At the ankle of a prosthetic foot, one piece joins the leg's pyramid to the foot's carbon spring. Take the top centre of its dome as datum; the leg's receiver slides on that dome, of 25 mm radius. The steel pyramid has a 23.9 mm collar sunk 3 mm and an M18 × 1 stem ending 15 mm down, preloaded to 18 kN. An M4 × 12 set screw locks it from behind, 13.4 mm down, in a keyway in the stem. Once tight, the pyramid's flats must stand square to the shank.

The spring's flat shank stands 18.5 mm behind the axis, its top edge 11 mm down. Two M8 screws through it, 23.5 and 62 mm down, reach 23.5 mm beyond its front face. The shank's bending stiffness is about 170 N m², and it starts to curve forward about 95 mm down. Glass fabric on its faces and paint on its cut edges keep the carbon off metal. The foot puts up to 3,750 N on the joint, 120 mm ahead of the axis. It gets rained on, every gram counts, and 1,200 are needed yearly.

Weight and threads under load favour 7075-T6. At 1,200 a year it is cut from bar: dome and socket are turned, then back, sides and window milled. The socket's thread is timed to the back, and the stem's to its flats, so that the pyramid tightens with its flats square and its keyway facing the set screw. Anodising protects it from rain, and threadlocker seals the threads and the collar. Bare carbon would corrode the aluminium at any scratch; the shank's glass and paint keep it off.

The head is 41 mm across and the body 76 mm tall. Side scoops leave a 13 mm web, and a 26 mm high window lightens it between the two screws. The socket stops 15.5 mm down, which keeps 4 mm of metal above the upper M8 thread. A 2 mm lip rests on the shank's top edge.

A flat seat would let the bending shank pry over its lower edge. The last 30 mm therefore falls away at 1,600 mm radius, a curve the shank reaches at 170 / 1.6 = 106 N m. Because this rocks the lower screw, both M8 threads start 11 mm deep; that leaves a longer free length to flex and 12.5 mm engaged. The load acts 120 + 18.5 = 138.5 mm ahead of the shank, so the curve is used up at 106 / 0.1385 = 765 N. Above that the shank still pries over the lower edge, with up to 3,750 × 0.1385 = 519 N m. The ultimate load remains to be tested, with an eye on that edge and the lower screw.

The model, in build123d:

```python
"""Adapter. The pyramid's axis is x = y = 0 and the dome's top is z = 171; the shank lies toward +x, the toe toward -x."""

from math import radians, sqrt, tan
from build123d import *

SHANK_X = 18.5
SHANK_TOP = 160
DOME_R, DOME_Z, DOME_TOP = 25, 149.2, 171
HEAD_R, BARREL_Z, NOSE_R, ADAPTER_Z = 20.5, 148.5, 7, 95
RIM_Z = DOME_Z + sqrt(DOME_R**2 - HEAD_R**2)
LAND_R = sqrt(DOME_R**2 - (DOME_TOP - DOME_Z) ** 2)  # where the dome ends, round the pyramid's collar
BARREL_R = ((BARREL_Z - ADAPTER_Z) ** 2 + (HEAD_R - NOSE_R) ** 2) / (2 * (HEAD_R - NOSE_R))
PLATE_T, PLATE_HALF, PLATE_ROUND, EAR_BLEND = 6, 16, 2.5, 4
PLATE_X = SHANK_X - PLATE_T
WEB_HALF, WEB_BLEND = 6.5, 4
SCOOP_R, SCOOP_Z = 17, 138.5
WAIST_R, WAIST_Z = 20, 131.5
WAIST_BEVEL, WAIST_BEVEL_FROM = 0.8, 50  # on the waist's front edge, from so many degrees above its lowest point downward
BEVEL_TIP = WAIST_BEVEL + 0.2  # depth of the cone that cuts it
BEVEL_TIP_R = WAIST_R + WAIST_BEVEL - BEVEL_TIP
BOTTOM_ROUND = 2
BACK_ROUND = 1  # on the plate's lower back edge
ROCKER_R, ROCKER_Z = 1600, 125
ROCKER_DROP = ROCKER_R - sqrt(ROCKER_R**2 - (ROCKER_Z - ADAPTER_Z) ** 2)
WINDOW_TOP, WINDOW_FLOOR = 141, 115
WINDOW = [(PLATE_X, WINDOW_TOP, 4.5), (-10.5, WINDOW_TOP, 11), (-2, WINDOW_FLOOR, 7), (PLATE_X, WINDOW_FLOOR, 4.5)]
LEAD_IN, DRILL_POINT = 0.5, 140  # of the tapped holes
SCREW_Z = (147.5, 109)
SCREW_D = 8
SCREW_HOLE = 8.6
SCREW_CORE = 6.8
SCREW_TAPPED = 25.5
SCREW_DRILLED = 28
SCREW_FREE = 11  # the thread starts this deep, so the screw is long enough to follow the shank's bending
COLLAR_D = 24
COLLAR_SUNK = 3
COLLAR_LEAD = 0.3
STEM_D = 18
RELIEF_W, SOCKET_RELIEF_D, SOCKET_LEAD = 2, 18.4, 0.3  # the socket's thread relief and lead-in
SOCKET_WALL = SCREW_D / 2  # between the socket's floor and the upper screw's thread
SOCKET_DEPTH = DOME_TOP - SCREW_Z[0] - SCREW_D / 2 - SOCKET_WALL
LOCK_D = 4
LOCK_LEAD = 0.2
LOCK_CLEAR = 0.1
LOCK_Z = DOME_TOP - SOCKET_DEPTH + LOCK_CLEAR + LOCK_D / 2
UP, DOWN = (Align.CENTER, Align.CENTER, Align.MIN), (Align.CENTER, Align.CENTER, Align.MAX)


def rounded(corners):
    """Lines and arcs through a list of corners."""
    if len(corners) == 2:
        return Line(*corners)
    return FilletPolyline(*[c[:2] for c in corners], radius=[c[2] for c in corners[1:-1]])


def both_sides(corners, plane):
    """An outline that is symmetric about the foot's centre line, from the corners of its +y half."""
    ring = [*corners, *[(c[0], -c[1], *c[2:]) for c in reversed(corners)]]
    with BuildSketch(plane) as sketch:
        Polygon(*[c[:2] for c in ring], align=None)
        for c in ring:
            if len(c) > 2:
                fillet(sketch.vertices().sort_by_distance((c[0], c[1], 0))[0], c[2])
    return sketch.sketch


def screw_hole():
    """A shank screw's hole, from the origin toward -z: lead-in, counterbore, thread, and the drilled core with its point."""
    point = SCREW_CORE / 2 / tan(radians(DRILL_POINT / 2))
    section = [(0, 0), (0, -SCREW_DRILLED - point), (SCREW_CORE / 2, -SCREW_DRILLED), (SCREW_CORE / 2, -SCREW_TAPPED), (SCREW_D / 2, -SCREW_TAPPED),
               (SCREW_D / 2, -SCREW_FREE - (SCREW_HOLE - SCREW_D) / 2 / tan(radians(DRILL_POINT / 2))), (SCREW_HOLE / 2, -SCREW_FREE), (SCREW_HOLE / 2, -LEAD_IN), (SCREW_HOLE / 2 + LEAD_IN, 0)]
    with BuildPart() as hole:
        with BuildSketch(Plane.XZ):
            Polygon(*section, align=None)
        revolve(axis=Axis.Z)
    return hole.part


def web_and_plate(far):
    """What the side cuts leave of the adapter: a T in section with its lower edges rounded, and all that lies above the waist."""
    with BuildPart() as kept:
        with BuildSketch(Plane.XY.offset(ADAPTER_Z)):
            add(both_sides([(-far, WEB_HALF), (PLATE_X, WEB_HALF, WEB_BLEND), (PLATE_X, PLATE_HALF, PLATE_ROUND), (far, PLATE_HALF)], Plane.XY))
        extrude(amount=WAIST_Z - ADAPTER_Z)
        fillet(kept.edges().group_by(Axis.Z)[0], BOTTOM_ROUND)
        with Locations((0, 0, WAIST_Z)):
            Box(2 * far, 2 * far, DOME_TOP, align=UP)
        waist = [(far, SCOOP_Z + SCOOP_R), (WEB_HALF, SCOOP_Z + SCOOP_R, SCOOP_R), (WEB_HALF, WAIST_Z - WAIST_R, WAIST_R), (far, WAIST_Z - WAIST_R)]
        with BuildSketch(Plane.YZ):
            with BuildLine():
                rounded(waist)
                Line(waist[0], waist[-1])
            make_face()
            mirror(about=Plane.YZ)
        extrude(amount=far, both=True, mode=Mode.SUBTRACT)
        # Bevel along the lower waist, which runs out beside the window
        axis = Axis((PLATE_X, WEB_HALF + WAIST_R, WAIST_Z), (1, 0, 0))
        with BuildSketch(Plane(axis.position, axis.direction, (0, 1, 0)).rotated((-WAIST_BEVEL_FROM, 0, 0))) as notch:
            Polygon((0, BEVEL_TIP_R), (BEVEL_TIP, BEVEL_TIP_R), (0, WAIST_R + WAIST_BEVEL), align=None)
        bevel = revolve(notch.sketch, axis, WAIST_BEVEL_FROM, mode=Mode.PRIVATE)
        bevel += revolve(notch.sketch, Axis(notch.sketch.vertices().sort_by(Axis.X)[-1], axis.direction), mode=Mode.PRIVATE)
        add([bevel, bevel.mirror(Plane.XZ)], mode=Mode.SUBTRACT)
    return kept.part


far = 2 * HEAD_R
with BuildPart() as adapter:
    # Barrel and dome
    with BuildSketch(Plane.XZ) as barrel:
        with BuildLine():
            Polyline((LAND_R, DOME_TOP), (0, DOME_TOP), (0, ADAPTER_Z), (NOSE_R, ADAPTER_Z))
            RadiusArc((NOSE_R, ADAPTER_Z), (HEAD_R, BARREL_Z), -BARREL_R)
            Line((HEAD_R, BARREL_Z), (HEAD_R, RIM_Z))
            RadiusArc((HEAD_R, RIM_Z), (LAND_R, DOME_TOP), -DOME_R)
        make_face()
        fillet(barrel.vertices().sort_by_distance((NOSE_R, ADAPTER_Z, 0))[0], BOTTOM_ROUND)
    revolve(axis=Axis.Z)
    # Back plate, with two ears that blend into the head
    with Locations((0, 0, ADAPTER_Z)):
        Box(SHANK_X, 2 * PLATE_HALF, BARREL_Z - ADAPTER_Z, align=(Align.MIN, Align.CENTER, Align.MIN))
    with BuildSketch(Plane.XY.offset(BARREL_Z)) as ears:
        Circle(HEAD_R)
        Rectangle(far, 2 * PLATE_HALF, align=(Align.MIN, Align.CENTER))
        fillet(ears.vertices().filter_by(lambda v: 0 < v.X < SHANK_X), EAR_BLEND)
    extrude(amount=SHANK_TOP - BARREL_Z)
    # Seat for the shank, with its rocker; the head's lip rests on the shank's top edge
    with BuildSketch(Plane.XZ) as seat:
        edge = (SHANK_X - ROCKER_DROP, ADAPTER_Z)
        with BuildLine():
            RadiusArc(edge, (SHANK_X, ROCKER_Z), -ROCKER_R)
            Polyline((SHANK_X, ROCKER_Z), (SHANK_X, SHANK_TOP), (far, SHANK_TOP), (far, 0), (SHANK_X, 0), (edge[0] - 2 * BACK_ROUND, ADAPTER_Z), edge)
        make_face()
        fillet(seat.vertices().sort_by_distance((*edge, 0))[0], BACK_ROUND)
    extrude(amount=far, both=True, mode=Mode.SUBTRACT)
    # Side scoops and window
    add(web_and_plate(far), mode=Mode.INTERSECT)
    with BuildSketch(Plane.XZ):
        with BuildLine():
            FilletPolyline(*[c[:2] for c in WINDOW], radius=[c[2] for c in WINDOW], close=True)
        make_face()
    extrude(amount=far, both=True, mode=Mode.SUBTRACT)
    # Recess for the pyramid's collar, and threaded socket for its stem
    with Locations((0, 0, DOME_TOP)):
        Hole(COLLAR_D / 2, COLLAR_SUNK)
        Cone(COLLAR_D / 2, COLLAR_D / 2 + COLLAR_LEAD, COLLAR_LEAD, align=DOWN, mode=Mode.SUBTRACT)
        Hole(STEM_D / 2, SOCKET_DEPTH)
    with Locations((0, 0, DOME_TOP - COLLAR_SUNK)):
        Cone(STEM_D / 2, STEM_D / 2 + SOCKET_LEAD, SOCKET_LEAD, align=DOWN, mode=Mode.SUBTRACT)
    with Locations((0, 0, DOME_TOP - SOCKET_DEPTH)):
        Cylinder(SOCKET_RELIEF_D / 2, RELIEF_W, align=UP, mode=Mode.SUBTRACT)
    # Threads for the shank screws and the lock screw
    with Locations(Plane.YZ.offset(SHANK_X)):
        with Locations(*[(0, z) for z in SCREW_Z]):
            add(screw_hole(), mode=Mode.SUBTRACT)
        with Locations((0, LOCK_Z)):
            Hole(LOCK_D / 2, SHANK_X)
            Cone(LOCK_D / 2, LOCK_D / 2 + LOCK_LEAD, LOCK_LEAD, align=DOWN, mode=Mode.SUBTRACT)

result = adapter.part
```
